Inside a survey drone's pod, one cross wall ends the battery bay. Datum: centre line, z up from the wing's chord plane.

1. Pod section here: an oval (exponent 2.5) about 202 mm wide outside, z = 44 to -110, skin 0.7 mm, bonded on.
2. Above lies a 4 mm deck, top at z = -14, slotted beyond x = ±74 to take this part.
3. From the front, a battery sled slides home. Its two tabs, 20 x 3 mm with their tops at z = -95, enter at x = ±28 and must come out again.
4. From behind, an electronics shelf is bonded in by like tabs, tops at z = -55.
5. Two payload rails end here at x = ±25, each 5 mm wide, z = -98 to -102. Together they press down with 39 N.
6. A 3 mm lead passes at x = -56, z = -76.
7. The keel, a 3 mm upright plate on the centre line, is glued end-on to the front face, from z = -98 down to the skin.
8. Keep it light; 100 a year.

The neighbours meet this wall at slots or edges, or, as the keel does, square on its face, which suits one flat piece of laser-cut plywood, 3 mm thick.

The two kinds of tab get different play. The sled's slots are 0.6 mm larger than its tabs, because it is drawn in and out in the field. The shelf's are only 0.2 mm larger, as it is bonded once. The payload rails lie in notches that break into the sled's slots, with about 5 mm of wood left below to carry the 39 N.

Beyond x = ±74 the wall rises through the deck as two horns, which locate the deck sideways; between them it stops under the deck. Four windows with rounded corners take out weight where no slot needs the wood. The lower wide one, 120 x 20 mm, also lets the lead through.

CAD program (build123d, mm):

```python
"""Stop former, lying flat: the sketch's y is the brief's z, and the thickness lies about z = 0. In the pod's functions y runs forward along the pod."""

import math
from bisect import bisect
from build123d import *

POD_WALL = 0.7
BOND = 0.16
FORMER_INSET = POD_WALL + BOND
PLY = 3
THICK_PLY = 4
POD = [(-670, 26, 23, -26, 2), (-600, 42, 24, -38, 2.1), (-500, 66, 25, -59, 2.4), (-350, 87, 27, -78, 2.5), (-200, 96, 32, -91, 2.5), (0, 101, 45, -114, 2.5),
       (200, 101, 30, -143, 2.5), (355, 96, 11, -161, 2.5), (480, 81, -10, -168, 2.4), (580, 63, -43, -160, 2.3), (640, 37, -83, -143, 2.1), (666, 0, -118, -118, 2)]
NOSE_JOINT = 355
NOSE_TIP = POD[-1][0]
NOSE_FORMER_Y = NOSE_JOINT - PLY / 2
LEG_FORMER_Y = 85
STOP_FORMER_Y = -35
DECK_TOP = -14
TRAY_TOP = -95
SHELF_TOP = -55
TRAY_HALF = 58
PACK = (105, 215, 72)
STRAP_THICK = 1.2
STRAP_SLOT_X = 43
GIRDER_HIGH = 22
TUNNEL_HALF = 61.5
PAYLOAD_PITCH = 50
RAIL_THICK = 5
RAIL_END = 4
YOKE_THICK = 17
LEG_FORMERS_Y = (LEG_FORMER_Y, LEG_FORMER_Y + YOKE_THICK + PLY)  # two formers further forward


def smooth(rows, x):
    """The row at x, on curves that pass through the given rows and never overshoot them."""
    rates = [[(v - u) / (b[0] - a[0]) for u, v in zip(a, b)] for a, b in zip(rows, rows[1:])]
    slopes = [rates[0], *([2 * p * q / (p + q) if p * q > 0 else 0 for p, q in zip(a, b)] for a, b in zip(rates, rates[1:])), rates[-1]]
    k = min(max(bisect([r[0] for r in rows], x) - 1, 0), len(rows) - 2)
    h = rows[k + 1][0] - rows[k][0]
    t = (x - rows[k][0]) / h
    return [(1 + 2 * t) * (1 - t) ** 2 * a + t * (1 - t) ** 2 * h * p + t * t * (3 - 2 * t) * b + t * t * (t - 1) * h * q for a, b, p, q in zip(rows[k], rows[k + 1], slopes[k], slopes[k + 1])][1:]


def spline(points, closed=False):
    return Edge.make_spline([Vector(p) for p in points], periodic=closed, parameters=list(range(len(points) + closed)))


def window(x, y, wide, high, r=0):
    """A rectangle about (x, y), for cutting out."""
    with BuildSketch() as sketch:
        with Locations((x, y)):
            RectangleRounded(wide, high, r) if r else Rectangle(wide, high)
    return sketch.sketch


def oval(y, half, top, bottom, full, angle):
    c, s = math.cos(math.radians(angle)), math.sin(math.radians(angle))
    r = (abs(c) ** full + abs(s) ** full) ** (-1 / full)
    return Vector(half * r * c, y, (top + bottom) / 2 + (top - bottom) / 2 * r * s)


def pod_row(y):
    """Rows are blended over the root of the distance from the tip, which makes the nose round."""
    return smooth([(-math.sqrt(NOSE_TIP - r[0]), *r[1:]) for r in POD], -math.sqrt(NOSE_TIP - y))


def on_body(row, y, angle):
    """A point of the body that row(y) gives, and its outward normal."""
    here = row(y)
    point = oval(y, *here, angle)
    around = oval(y, *here, angle + 0.1) - oval(y, *here, angle - 0.1)
    along = oval(y + 0.02, *row(y + 0.02), angle) - oval(y - 0.02, *row(y - 0.02), angle)
    return point, along.cross(around).normalized()


def inside(row, y, angle, inset):
    point, n = on_body(row, y, angle)
    return point - Vector(n.X, 0, n.Z) * (inset / (n.X**2 + n.Z**2))


def ring(row, y, inset=0.0):
    return [inside(row, y, 225 + 15 * k, inset) for k in range(24)]


def former_face(y, thick, inset=FORMER_INSET):
    """The inside of the pod as a flat face, clear of the skin on both faces of the former."""
    both = zip(ring(pod_row, y - thick / 2, inset), ring(pod_row, y + thick / 2, inset))
    centre = Vector(0, y, sum(pod_row(y)[1:3]) / 2)
    return Face(Wire([spline([(p.X, p.Z) for p in (min(two, key=lambda q: (q - centre).length) for two in both)], True)]))


def flat(sketch, thick):
    """A piece cut from sheet, lying about z = 0."""
    with BuildPart() as part:
        extrude(sketch, thick / 2, both=True)
    return part.part


TRAY_UNDER, DECK_UNDER, SLOT = TRAY_TOP - PLY, DECK_TOP - THICK_PLY, PLY + 0.2
TAB_X, TAB_WIDE = 28, 20
HORNS = {NOSE_FORMER_Y: 68, STOP_FORMER_Y: 74, **dict.fromkeys(LEG_FORMERS_Y, 74)}  # beyond this x a former reaches up through the deck
KEEL_JOINTS = {NOSE_FORMER_Y: -128, **dict.fromkeys(LEG_FORMERS_Y, -106)}  # keel and former are halved at this height


def low_former(y):
    """A former that ends under the deck between its horns. The cuts under "if" are for the formers further forward, and leave this wall alone."""
    with BuildSketch() as sketch:
        add(former_face(y, PLY))
        add(window(0, DECK_TOP + 50, 300, 100), mode=Mode.SUBTRACT)
        add(window(0, DECK_UNDER + 50, 2 * HORNS[y], 100), mode=Mode.SUBTRACT)
        if y in KEEL_JOINTS:
            add([window(0, TRAY_UNDER + 50, 2 * TRAY_HALF + 1, 100), window(0, TRAY_TOP + GIRDER_HIGH + 50, 2 * TUNNEL_HALF, 100)], mode=Mode.SUBTRACT)
            add([window(s * (STRAP_SLOT_X + PACK[0] / 2) / 2, TRAY_UNDER, 14, 2 * STRAP_THICK + 1) for s in (1, -1)], mode=Mode.SUBTRACT)  # the straps pass under the tray's edges
            add(window(0, KEEL_JOINTS[y] + 50, SLOT, 100), mode=Mode.SUBTRACT)
    return sketch.sketch


def rail_notches():
    return [window(s * PAYLOAD_PITCH / 2, TRAY_UNDER - RAIL_END / 2 + 0.5, RAIL_THICK + 0.2, RAIL_END + 1.2) for s in (1, -1)]


def tab_slots(top, play=0.2):
    return [window(s * TAB_X, top - PLY / 2, TAB_WIDE + play, PLY + play) for s in (1, -1)]


with BuildSketch() as sketch:
    add(low_former(STOP_FORMER_Y))
    add(tab_slots(TRAY_TOP, 0.6) + tab_slots(SHELF_TOP), mode=Mode.SUBTRACT)
    add(rail_notches(), mode=Mode.SUBTRACT)
    add([window(0, -36, 132, 22, 8), window(0, -76, 120, 20, 8), window(83, -48, 14, 40, 6), window(-83, -48, 14, 40, 6)], mode=Mode.SUBTRACT)

result = flat(sketch.sketch, PLY)
```
